At the outer end of a robot's shoulder gearbox, a taper roller bearing needs its preload set and its bore shut against oil leaks. The bearing's outer ring is 80 mm across and sits in a through bore of 79.99 mm. Its back lies nominally 8.25 mm below the cover's outer face, but the stack of parts behind it varies from box to box. A flat cap, screwed to that face, pushes the piece inward. The inner ring and a 40 mm journal turn close behind; the journal ends 0.75 mm below the outer ring's back. The gears are straight-cut and add no axial load, but under radial load the taper rollers push the outer ring outward with up to about 6 kN. Each robot has two such places, which makes 2,400 pieces a year.

One solid disc can do both jobs: its thickness sets the preload and its rim carries the seal. It is turned from C45 bar and faced at assembly to the measured length, nominally 8.25 mm, which costs less than holding the whole stack to a tight tolerance. Oil wets it as far as the seal, and a film of grease keeps the outer face from rusting under the cap, so it needs no coating.

The outside is 79.96 mm, which slides into the bore. The play of 0.03 mm would let so short a disc tilt by about 0.3 mm across its width; the cap and the outer ring hold it square between them, so its two faces must be parallel. A groove 2.7 mm wide and 76.8 mm across holds a 76 × 2 O-ring. The 1.6 mm left for a 2 mm cord squeezes it by a fifth.

On the bearing side a recess of 70 mm, 3 mm deep, leaves only a rim to press on the outer ring. The bearing's cage sets its size: catalogues ask for 3 mm of free depth on this side of a 30208, at least 69 mm across. A recess of 68 mm, 1 mm deep, would clear the journal, but miss the cage's room by 2 mm in depth and 1 mm across. The turning journal has 3.75 mm of clearance, and 3.4 mm of steel remains between the recess and the O-ring's groove. The disc is faced to length on the cap's side only, so that the recess keeps its depth.

The part in OpenSCAD (millimetres):

```openscad
// Preload disc. Faced to length, it sets the preload of the output wheel's bearings; with an O-ring 76 x 2 it shuts the bore.

$fn = 180;

LEAD = 0.5;  // lead-in chamfer of seats and shaft ends
PLAY = 0.04;
BEARING_30208 = [40, 80, 19.75];  // bore, outside diameter, width
CAP_W = 168;
JOURNAL_W = 140;
length = CAP_W - JOURNAL_W - BEARING_30208[2];
eps = 0.01;

// A disc of diameter d from z = 0 to h, with a lead-in on both rims.
module turned(d, h) {
    r = d / 2;
    rotate_extrude()
        polygon([[0, 0], [r - LEAD, 0], [r, LEAD], [r, h - LEAD], [r - LEAD, h], [0, h]]);
}

// The ring to cut for a groove with its floor at diameter d, out to the radius rim.
module grooved(d, z0, z1, rim) {
    rotate_extrude()
        translate([d / 2, z0])
            square([rim - d / 2, z1 - z0]);
}

// The round pocket to cut into the lower face.
module pocketed(r, depth) {
    translate([0, 0, -eps])
        cylinder(r = r, h = depth + eps);
}

difference() {
    turned(80 - PLAY, length);
    grooved(76.8, 2.8, 5.5, 41);
    pocketed(35, 3);  // clear of the bearing's cage and the journal
}
```
